A sliding cargo tray is held in its frame by a spring-loaded tooth that drops into this part from above. Sizes in mm are from the tooth's middle with the tray fully out, forward positive, and from the bed floor.
- The tooth is 20 long in the direction of travel and 58 wide. Its underside is 33.5 up. It must lock at 0, 250, 500 and 860 (closed).
- Rubber buffers end the outward travel, so at 0 the tooth must only be kept from moving forward.
- Closed, the tray can be pushed to 860; buffers then press it back by 0.5, and the tooth must hold it there. Further forward, the buffers act first and need about 12.
- Two crossmembers, 45 wide and 20 high, are centred at -122.5 and 873. The part is welded to them.
- Plates on the tray pass 20 either side of the middle line; its bearers pass 49 up.
- Load: 2.7 kN along the travel.
- Yearly need: 1,000.

A flat bar on edge gives upright flanks from one laser cut, with no bending. It is 5 mm S355, 44 mm high, which leaves 5 mm under the bearers. Cut-outs underneath let it stand on both crossmembers.

The notches are 11 mm deep, so the tooth engages 10.5 mm: 2.7 kN / (5 × 10.5) is 51 MPa on the flank. They are 32 mm wide, which lets the tooth drop in while the tray is moving. The closed notch's rear flank lies 0.5 mm behind the tooth at 860, so the tooth falls in freely before the buffers press it back.

Ahead of it a 14 mm horn backs the buffers after 12 mm; 2.7 kN there, 12.25 mm above the middle of the 13 mm neck over the crossmember, gives 276 MPa. The fully-out notch is open to the rear, with a step 3 mm ahead of the tooth, so the buffers take the whole outward blow.

The part in CadQuery (millimetres):

```python
"""Lock bar. Its origin is under the tooth, fully out. That notch is open to the rear, so that the buffers stop the tray and the tooth doesn't."""

import cadquery as cq

RAIL_T = 5
STROKE = 860
STOP_D = 50
BEARER_YS = [103 + 273 * i for i in range(5)]
STOP_Y = BEARER_YS[-1]
CROSS_W = 45
CROSS_LOW = 20
BUFFER_LEN = 20
BUFFER_SQUEEZE = 0.5  # latched shut, with the tooth on the notch's rear flank, against rattle
LATCH_GAP = 0.5  # the tray is pushed this much further, and the tooth drops in freely
SHIM_T, SHIMS = 0.5, 3  # under each closing buffer; more or fewer set the squeeze
BASE_FRONT = STOP_Y + STOP_D / 2 + STROKE - LATCH_GAP - BUFFER_SQUEEZE + BUFFER_LEN + SHIMS * SHIM_T + CROSS_W
FRONT_CROSS_Y = BASE_FRONT - CROSS_W / 2
STOP_CROSS_Y = STOP_Y - STOP_D / 2 - BUFFER_LEN - CROSS_W / 2
LOCK_BAR_H, NOTCH_W, NOTCH_DEPTH = 44, 32, 11
LOCK_AT = (250, 500, STROKE)  # travel from fully out
OUT_PLAY = 3  # fully out, between the tooth and the step that holds it
TOOTH_Y = 1250
TOOTH_W = 20

rear = STOP_CROSS_Y - CROSS_W / 2 - TOOTH_Y
front = BASE_FRONT - TOOTH_Y
notch_z = LOCK_BAR_H - NOTCH_DEPTH

result = (
    cq.Workplane("YZ")
    .moveTo(rear, 0)
    .rect(front - rear, LOCK_BAR_H, centered=False)
    .extrude(RAIL_T / 2, both=True)
    # it stands on their flanges
    .pushPoints([(y - TOOTH_Y, 0) for y in (STOP_CROSS_Y, FRONT_CROSS_Y)])
    .rect(CROSS_W + 1, 2 * CROSS_LOW)
    .extrude(RAIL_T / 2, both=True, combine="cut")
    .pushPoints([(y - LATCH_GAP + (NOTCH_W - TOOTH_W) / 2, LOCK_BAR_H) for y in LOCK_AT])
    .rect(NOTCH_W, 2 * NOTCH_DEPTH)
    .extrude(RAIL_T / 2, both=True, combine="cut")
    .pushPoints([(rear, LOCK_BAR_H)])
    .rect(2 * (TOOTH_W / 2 + OUT_PLAY - rear), 2 * NOTCH_DEPTH)
    .extrude(RAIL_T / 2, both=True, combine="cut")
    # the notches' inner corners
    .edges("|X")
    .edges(cq.selectors.BoxSelector((-RAIL_T, rear + 1, notch_z - 0.1), (RAIL_T, front, notch_z + 0.1)))
    .fillet(0.5)
)
```
